This shaft carries the outer rotor of a drone's propeller motor. Heights are along its axis, from the arm's centre line.

- Two ball bearings, 10 x 22 x 6 mm, sit at 10.5 to 16.5 and 31.5 to 37.5 mm, with a 0.5 mm shim outside each.
- The rotor bell has a 10 mm bore from 38 to 45 mm and must be fixed to the shaft for good.
- The propeller hub lies on the bell at 45 mm. A recess in its underside, 13 mm wide and 2.5 deep, must be centred by the shaft.
- Leads below reach up to 2 mm.
- Propeller thrust pulls up with 97 N at 5,400 rpm. Drive torque passes from bell to hub directly.
- The rotor goes in from above and must be removable.
- Spray mist and washing.
- 12,000 needed a year.

No torque runs through this shaft. It has to hold the bell true and keep it from lifting off. It is turned from 420 stainless, which resists the mist and can be hardened to 50 HRC, then ground on its fits.

The shank is 10 mm for the bearings and grows to 10.04 mm inside the bell, for a press fit. A head of 12.94 mm sits on top of the bell. Thrust pushes the bell up against it, so the press fit doesn't carry the 97 N. The head is 2 mm high, stays inside the hub's recess and centres it.

At the lower end a groove of 8 mm diameter takes a 1 mm retaining clip under the shim. The pull there is 97 N over 50 mm2, about 2 MPa. The shaft ends at 7 mm, clear of the leads, and is 40 mm long.

CAD program (CadQuery, mm):

```python
"""Motor shaft. Its head takes the rotor's thrust and centres the blade hub."""

import cadquery as cq

POST_FOOT = 10.5
BEARING_ID = 10
RING_Z = (16, 38)
BELL_TOP = 45
SHAFT_HEAD = (13, 2)
SHIM, CLIP_GROOVE, CLIP_THICK = 0.5, 8, 1  # DIN 988 and DIN 6799
SHAFT_END = 7

SHAFT_PRESS, SHAFT_D = BEARING_ID + 0.04, BEARING_ID
CLIP_Z = POST_FOOT - SHIM - CLIP_THICK
BELL_UNDER = RING_Z[1]
HEAD_R, HEAD_TOP = SHAFT_HEAD[0] / 2 - 0.03, BELL_TOP + SHAFT_HEAD[1]

r, head, top = SHAFT_D / 2, HEAD_R, HEAD_TOP
shaft = (
    cq.Workplane("XZ")
    .polyline([
        (0, SHAFT_END),
        (r - 0.5, SHAFT_END),
        (r, SHAFT_END + 0.5),
        (r, CLIP_Z - 0.05),
        (CLIP_GROOVE / 2, CLIP_Z - 0.05),
        (CLIP_GROOVE / 2, CLIP_Z + CLIP_THICK),
        (r, CLIP_Z + CLIP_THICK),
        (r, BELL_UNDER + 0.2),
        (SHAFT_PRESS / 2, BELL_UNDER + 0.7),
        (SHAFT_PRESS / 2, BELL_TOP),
        (head, BELL_TOP),
        (head, top - 0.4),
        (head - 0.4, top),
        (0, top),
    ])
    .close()
    .revolve(360, (0, 0, 0), (0, 1, 0))
)

result = shaft
```
